- Pivot pin of the small swinging latch on a pair of pruning shears.
- It crosses, from the top: a latch arm 0.8 mm thick with a 3.2 mm hole; a 4.5 mm space holding a steel lug and two thin spring washers, all with 3.2 mm holes; and a second 0.8 mm arm with a 2.1 mm hole.
- The spring washers give the latch its drag. They work only if the arms stay 4.5 mm apart, whatever force closes the joint.
- The latch turns with the pin; the lug stands still.
- Load: 20 N across the pin when the shears are locked.
- It is fitted by hand at the bench, from above, and never removed. A thumb rubs over the top.
- Outdoors, wet; 50,000 a year.

The closing force must not reach the spring washers, so the pin has a shoulder. Its 3.1 mm shank is 5.3 mm long: the upper arm's 0.8 mm plus the 4.5 mm space. The lower arm sits on that step and is clamped there, and the gap stays as made.

Below the step a 2 mm tail passes the lower arm. Its end is hollowed to 1.2 mm, so that it rolls outward with little force into a rim 3.2 mm across and 0.4 mm high, wider than the 2.1 mm hole.

The head is a smooth dome, 5.2 mm across and 1.6 mm high, which covers the upper hole and does not scratch the thumb.

Stainless 304 does not rust and, once annealed, is soft enough to roll over. Strength is no issue: the tail takes half the load, and 10 N on its 3.1 mm² is about 3 MPa. The pin is cold headed in two blows, one for the tail and one for the head and hollow. Going from 3.1 mm to 2 mm takes 58% off the tail's section and hardens it so much that the rim would split, so the pins are bright annealed after heading.

CAD program (FreeCAD, mm):

```python
"""Latch rivet, drawn as set.

It is headed with a straight 2 mm tail, which reaches 1.4 mm past the lower arm
and is hollow over that length; rolling it over makes the rim drawn here.
"""

import math

import FreeCAD as App
import Part
from FreeCAD import Vector

LUG_T = 4.5
STRIP = 0.8
LATCH_H = LUG_T + 2 * STRIP
PIN_HEAD_D, PIN_HEAD_H = 5.2, 1.6
PIN_D = 3.1
PIN_L = LATCH_H - STRIP
TAIL_D = 2
TAIL_BORE = 1.2
TAIL_RIM_D = 3.2
TAIL_RIM_H = 0.4
DOME_R = ((PIN_HEAD_D / 2) ** 2 + PIN_HEAD_H**2) / (2 * PIN_HEAD_H)

dome_drop = DOME_R - PIN_HEAD_H
head = Part.makeSphere(
    DOME_R,
    Vector(0, 0, -dome_drop),
    Vector(0, 0, 1),
    math.degrees(math.asin(dome_drop / DOME_R)),
    90,
    360,
)
pin = Part.makeCylinder(PIN_D / 2, PIN_L, Vector(0, 0, -PIN_L))
tail = Part.makeCylinder(TAIL_D / 2, LATCH_H, Vector(0, 0, -LATCH_H))
rim_base = Vector(0, 0, -LATCH_H - TAIL_RIM_H)
rim = Part.makeCylinder(TAIL_RIM_D / 2, TAIL_RIM_H, rim_base).cut(
    Part.makeCylinder(TAIL_BORE / 2, TAIL_RIM_H, rim_base)
)

rivet = head.fuse(pin).fuse(tail).fuse(rim).removeSplitter()

result = rivet
Part.show(result)
```
